- Where a pool robot's cord leaves the roof, this part covers the gland and anchors the cord.
- Datum: flat roof z = 0, cord axis x = y = 0.
- Cord: 9 mm, leaving upward and swinging to any side.
- Gland below: up to 22 mm across to z = 6, then 18.2 mm across to z = 14.
- Cord clamp: two half-cones standing on the gland at z = 14, together 16 mm across at the foot and 12.8 mm at the top, 6 mm high, with a 1.6 mm gap between the halves. They must wedge tighter under pull and must not turn.
- Roof fixings: two 3.5 mm pan-head screws at y = ±44, under push-on caps 10 mm across.
- Load: 150 N straight up on the cord, when the robot is hauled out.
- Chlorinated water and sun.
- 20,000 a year.

The cord's 150 N arrives at the middle and leaves through two screws, 75 N each. The plate's ends reach 12 mm past the screws and press on the roof as the middle lifts, which pries up to about 50 N more on each screw, so I reckon with 125 N. A 3.5 mm screw in a moulded boss holds several times that. I mould the plate in glass-filled PP, which is stiff and stands pool water, parted at its flat underside. It must be a black grade stabilised against UV, because plain PP turns brittle in the sun.

The plate is 2.5 mm thick and 112 mm long. A dome 50 mm across and 33.5 mm high rises from it, clears the gland and carries the pull down its wall. Its top turns in as a trumpet for the cord, 2.2 mm thick. Even as a flat ring, held at its rim and twice as wide as its bore, that would see 1.48 x 150 / 2.2² = 46 MPa, well under what glass-filled PP bears; arched, it sees less. The flat ends, from the dome's foot to the screws, bend too: 75 N on a lever of 19 mm is at most 1425 Nmm, or 39 MPa in a section of 35 x 2.5 mm, about half of what glass-filled PP bears. Under the trumpet a boss holds the conical socket, which has the slope of the clamp's cone so that the halves seat over nearly their whole height. It is 7 mm deep, so that under pull the halves can rise 1 mm and close by 0.27 mm each; in a socket 6.2 mm deep they would meet its end after 0.2 mm and close by only 0.05 mm. A round socket would pinch the halves at their edges as they close, so this one is about 0.26 mm wider at each end of the gap between them. Two keys stand in that 1.6 mm gap and stop the halves turning. They are 0.8 mm thick, and 0.95 mm at the socket's end, because the gap closes to 1.07 mm, which 1.2 mm keys would block.

The cord leaves through a 9.3 mm hole that opens into the trumpet with a 14 mm round, about 1.5 times the cord, because it bends over that edge. A 1 mm round would spare the jacket but not the cores, which so sharp a bend breaks in time as the cord swings. The trumpet's mouth is 37 mm across and stands 36 mm above the roof. The mould hollows the dome from below but can't reach in above the socket, so round the throat the wall is 5 mm thick; the moulder must gate near it and pack it well, or it will sink there. A 2 mm hole near the mouth's rim lets the air out from under the dome. Counterbores 0.8 mm deep take the screw heads and their caps.

The part in CadQuery (millimetres):

```python
"""Cable plate."""

import math
import cadquery as cq

WALL = 2.5
RIB_DRAFT = 0.6
CLEAR = {2.9: 3.2, 3.5: 3.8, 4.2: 4.5}
PUMP_Z = 220
ROOF = 268
PLATE_END, PLATE_TIP, PLATE_R, PLATE_SCREW_Y = 56, 11, 28.5, 44
DOME_R, DOME_H, CORD_D = 25, 33.5, 9
BEND_R, LIP_R = 14, 3  # the cord bends over the first, 1.5 times its own diameter
COVER_D, PLATE_SINK = 10, 0.8
JAW_R = 8
JAW_TOP_R = 6.4
JAW_H = 6
JAW_GAP = 1.6
JAW_RISE = 1  # under pull, which wedges the jaws tighter
NECK_TOP = 39
GLAND_H = 23
GLAND_TOP = PUMP_Z + NECK_TOP + GLAND_H


def tan(angle):
    return math.tan(math.radians(angle))


def turned(*points):
    """A section (r, z) turned about Z."""
    return cq.Workplane("XZ").polyline(points).close().revolve(360, (0, 0, 0), (0, 1, 0))


def post(d, tip, root, draft=RIB_DRAFT):
    """A boss or cored hole of diameter d at its tip."""
    return turned((0, tip), (d / 2, tip), (d / 2 + abs(tip - root) * tan(draft), root), (0, root))


def pin(d, z0, z1):
    return post(d, z0, z1, 0)


def bell(inset):
    """The dome on z = 0, whose top turns in as a trumpet for the cord, less inset all round."""
    throat, bend, top = CORD_D / 2 + 0.15 + inset, DOME_H - BEND_R, DOME_H - inset
    mouth, lip = CORD_D / 2 + 0.15 + BEND_R, LIP_R - inset
    s = math.sqrt(0.5)
    return (
        cq.Workplane("XZ")
        .moveTo(throat, bend)
        .lineTo(throat, bend - 2)
        .lineTo(0, bend - 2)
        .lineTo(0, 0)
        .lineTo(DOME_R - inset, 0)
        .lineTo(mouth + lip, top - lip)
        .threePointArc((mouth + lip * s, top - lip + lip * s), (mouth, top))
        .threePointArc((mouth - (BEND_R - inset) * s, bend + (BEND_R - inset) * s), (throat, bend))
        .close()
        .revolve(360, (0, 0, 0), (0, 1, 0))
    )


def jaw_cone(grow, reach=0):
    """The two jaws' outside, from the gland's top."""
    lean = (JAW_R - JAW_TOP_R) / JAW_H
    return turned((0, 0), (JAW_R + grow, 0), (JAW_TOP_R + grow - reach * lean, JAW_H + reach), (0, JAW_H + reach))


seat = GLAND_TOP - ROOF
plate = (
    cq.Workplane("XY")
    .polyline([(PLATE_TIP, -PLATE_END), (2 * PLATE_TIP + 1, 0), (PLATE_TIP, PLATE_END), (-PLATE_TIP, PLATE_END), (-2 * PLATE_TIP - 1, 0), (-PLATE_TIP, -PLATE_END)])
    .close()
    .extrude(WALL)
    .union(cq.Workplane("XY").circle(PLATE_R).extrude(WALL))
)
plate = plate.edges("|Z").filter(lambda e: 10 < abs(e.Center().y) < PLATE_R).fillet(20)
plate = plate.edges("|Z").filter(lambda e: abs(e.Center().y) > PLATE_END - 1).fillet(3)
plate = plate.faces(">Z").edges().fillet(1)
plate = plate.union(bell(0).translate((0, 0, WALL)))
plate = plate.cut(bell(2.2).translate((0, 0, WALL)).cut(post(2 * JAW_R + 3.2, seat + 0.5, WALL + DOME_H)))  # leaves a boss for the jaws' socket
plate = plate.cut(post(2 * DOME_R - 4.4, WALL, 0, 10))

close = JAW_RISE * (JAW_R - JAW_TOP_R) / JAW_H  # what each jaw closes as it rises
key = JAW_GAP / 2 - 0.4
key_root = key + (JAW_H + 2) * tan(RIB_DRAFT)
keys = (
    cq.Workplane("YZ")
    .polyline([(-key, 0), (key, 0), (key_root, JAW_H + 2), (-key_root, JAW_H + 2)])
    .close()
    .extrude(JAW_R + 1, both=True)
    .cut(post(CORD_D + 0.6, JAW_H + 2, 0))
)
# the socket, wider along the jaws' gap, so that their edges don't jam as they close; it opens into the trumpet's throat
socket = (
    jaw_cone(close, JAW_RISE)
    .translate((0, close, 0))
    .intersect(jaw_cone(close, JAW_RISE).translate((0, -close, 0)))
    .cut(keys)
)
plate = plate.cut(socket.translate((0, 0, seat)))
plate = plate.cut(pin(2, WALL + DOME_H - 5, WALL + DOME_H + 1).translate((BEND_R + 4, 0, 0)))  # lets the air out from under the dome
plate = (
    plate.copyWorkplane(cq.Workplane("XY", origin=(0, 0, WALL)))
    .pushPoints([(0, -PLATE_SCREW_Y), (0, PLATE_SCREW_Y)])
    .cboreHole(CLEAR[3.5], COVER_D + 1.2, PLATE_SINK)
)

result = plate
```
